A floor-cleaning robot needs a cross beam behind its bumper to carry two side brushes and take the bumper's push. Heights are from the floor, widths from the robot's mid-plane. The beam sits on a steel nose that ends 73 mm to each side. A post 31.75 mm square hangs from its underside at 192 mm on each side, and an air cushion 200 × 28 mm is bonded to the middle of its front. Two bumper guides stand on its top face, 169.5 mm high and 125 mm out, each held by an M4 screw from above. A laser scanner looks over the beam, so it must stay between 125 and 190 mm high.

The bumper pushes with up to 600 N. Each brush turns 236 mm out; one that catches on a sill drags back with 200 N at floor level. The area is damp; we need 1,500 a year.

The caught brush decides the section, because it twists the beam: 200 N at 154 mm below its axis is 31 N m, over the 119 mm from post to nose. An open channel with the same 3 mm wall would let the brush move back by about 9 mm. A closed tube holds it to about 0.1 mm, so I use square steel tube, 31.75 × 3 mm, the size of the posts. Bending adds only 200 × 163 / 2,700 = 12 MPa.

It is sawn to 416 mm, which brings its ends flush with the posts' outer faces. Between its rounded corners the front is flat over 20 mm of the cushion's 28 mm, which is bond enough, as the bumper only presses on it. The only other work is two M4 threads in the top wall, where 3 mm gives four turns, enough for guides that only locate the bumper. S235 welds readily to nose and posts, and powder coat keeps the damp off the outside. It hardly reaches into the bore, so that gets cavity wax, sprayed in from the open ends after coating.

The model, in FreeCAD:

```python
"""Front beam. It carries side brushes and bumper below the lidar's plane.

The origin is the beam's centre, 153.7 mm above the floor; x runs across the robot and z up.
"""

import FreeCAD as App
import Part
from FreeCAD import Vector

SIDES = (1, -1)  # left, right
BEAM = 31.75
BEAM_WALL = 3
BEAM_HALF = 208
BEAM_SPOOLS = [(s * 125, 0) for s in SIDES]


def square_bar(w, r, low, high):
    """A square bar along x with its long edges rounded."""
    bar = Part.makeBox(high - low, w, w, Vector(low, -w / 2, -w / 2))
    return bar.makeFillet(r, [e for e in bar.Edges if abs(e.Length - (high - low)) < 0.001])


def square_tube(low, high):
    outer = square_bar(BEAM, 2 * BEAM_WALL, low, high)
    inner = square_bar(BEAM - 2 * BEAM_WALL, BEAM_WALL, low, high)
    return outer.cut(inner)


beam = square_tube(-BEAM_HALF, BEAM_HALF)
for x, y in BEAM_SPOOLS:
    beam = beam.cut(Part.makeCylinder(4 / 2, BEAM, Vector(x, y, 0)))

result = beam
Part.show(result)
```
